The handwheel of our rotary table has a long crank grip on one side. Opposite it we want a short fixed peg, for finger and thumb to make small corrections.

The wheel's rim is cast iron, 11 mm thick, with an M6 thread right through it at 39 mm from the wheel's axis. Around the thread the front face is flat from 31 to 46 mm radius. Keep the peg inside the wheel's 47.5 mm radius, and let nothing stand out behind the rim.

Allow for 90 N sideways at the tip. Coolant and chips fall on the wheel all day. Quantity: 1,500 a year.

A finger peg needs a smooth cylinder, a shoulder and a thread, all of which can be turned from one bar. Free-cutting steel suits that, with satin chrome against the coolant.

The 10.5 mm cylinder stands 20 mm out of the rim and has a 1 mm radius at its tip. Its shoulder covers 33.75 to 44.25 mm from the wheel's axis, so it seats entirely on the flat. The M6 end is 9 mm long and stops 2 mm short of the rim's back.

A relief 4.4 mm in diameter and 2 mm long separates thread and shoulder. Without it the thread's run-out would jam before the shoulder seated. This neck is the weakest section. With no help from the shoulder, 90 N at the tip gives 90 × 22 / 8.36 mm³ = 237 MPa, against a yield of about 400 MPa for cold-drawn bar. A 60 mm peg on the same neck would see 667 MPa, so the peg stays short.

The part in FreeCAD (millimetres):

```python
"""Peg."""

import FreeCAD as App
import Part
from FreeCAD import Vector

PITCH = {3: 0.5, 4: 0.7, 5: 0.8, 6: 1, 8: 1.25, 10: 1.5}
STUD = (6, 9)
PEG_D, PEG_L = 10.5, 20


def turned(*corners):
    """A turned piece, from corners (diameter, z) or (diameter, z, chamfer); a negative chamfer is a radius."""
    points = [Vector(d / 2, 0, z) for d, z, *_ in corners]
    section = Part.Face(Part.makePolygon(points + points[:1]))
    piece = section.revolve(Vector(0, 0, 0), Vector(0, 0, 1), 360)
    for d, z, size in (c for c in corners if len(c) == 3):
        corner = [
            e for e in piece.Edges
            if isinstance(e.Curve, Part.Circle)
            and abs(e.Curve.Radius - d / 2) < 1e-6
            and abs(e.Curve.Center.z - z) < 1e-6
        ]
        piece = piece.makeChamfer(size, corner) if size > 0 else piece.makeFillet(-size, corner)
    return piece


def stud(d, length):
    """Corners of a threaded end under a shoulder at z = 0, with its relief."""
    relief_d, relief_l = d - 1.6 * PITCH[d], 2 * PITCH[d]
    return (0, -length), (d, -length, 0.8 * PITCH[d]), (d, -relief_l), (relief_d, -relief_l), (relief_d, 0)


peg = turned(*stud(*STUD), (PEG_D, 0), (PEG_D, PEG_L, -1), (0, PEG_L))

result = peg
Part.show(result)
```
